In the nose of a foam drone, a battery pack of 115 g needs a firm floor and a hold-down that opens by hand. The pack is 72 mm long, 20 mm wide and 35 mm high. With x running forward from its rear end, two foam ribs support the floor from below, at x = -4 to 8 and x = 59 to 63, and the floor is glued to them. The strap is 10 mm wide and 1 mm thick, and goes round floor and pack at x = 25, where the hull is about 35 mm wide inside. A 4 g manoeuvre loads the pack with 4.5 N. Production is 2,000 aircraft a year, with one floor in each.

The foam ribs are 51 mm apart, so the floor has to bridge them. Plywood 1.5 mm thick does this, glues well to foam and is laser-cut without a die.

The tray is 64 mm long and 20 mm wide, as wide as the pack. It covers the front rib and 8 mm of the rear one. At the strap it widens to 29 mm over a length of 22 mm. These ears hold two slots, 11 x 1.5 mm, close against the pack's sides, so the strap pulls straight down. Outside each slot 3 mm of wood remains, and the hull still clears the ears.

A lightening slot of 18 x 10 mm lies ahead of the strap. It leaves 10 mm of width at the weakest section. Even with the whole load at mid-span, the stress there is below 4.5 x 51 / 4 / 3.75 = 15 MPa, which plywood carries with its face grain along the tray. Bent across that grain, thin three-ply sheet can fail at about this stress, so the trays are laid out on the sheet with their length along the grain.

The model, in OpenSCAD:

```openscad
// Battery tray.
//
// x runs forward from the tray's middle, which is 32 mm ahead of the pack's rear end; z runs up from the underside.
// BATTERY_TRAY_X and STRAP_X are places along the aircraft, where the pack's rear end is at 549.

$fn = 96;

TRAY_THICK = 1.5;
BATTERY = [72, 20, 35];
BATTERY_TRAY = [64, 20];
BATTERY_TRAY_X = 581;
TRAY_EARS = [22, 29];
STRAP_X = 574;
STRAP_WIDTH = 10;

module rounded_rectangle(size, r) {
    offset(r = r)
        square([size[0] - 2 * r, size[1] - 2 * r], center = true);
}

module slot(length, width) {
    hull()
        for (side = [-1, 1])
            translate([side * (length - width) / 2, 0])
                circle(d = width);
}

linear_extrude(height = TRAY_THICK)
    difference() {
        union() {
            rounded_rectangle(BATTERY_TRAY, 3);
            translate([STRAP_X - BATTERY_TRAY_X, 0])
                rounded_rectangle(TRAY_EARS, 3);
        }
        // for the strap
        for (side = [-1, 1])
            translate([STRAP_X - BATTERY_TRAY_X, side * (BATTERY[1] + TRAY_THICK) / 2])
                square([STRAP_WIDTH + 1, TRAY_THICK], center = true);
        // lightening hole
        translate([14, 0])
            slot(18, 10);
    }
```
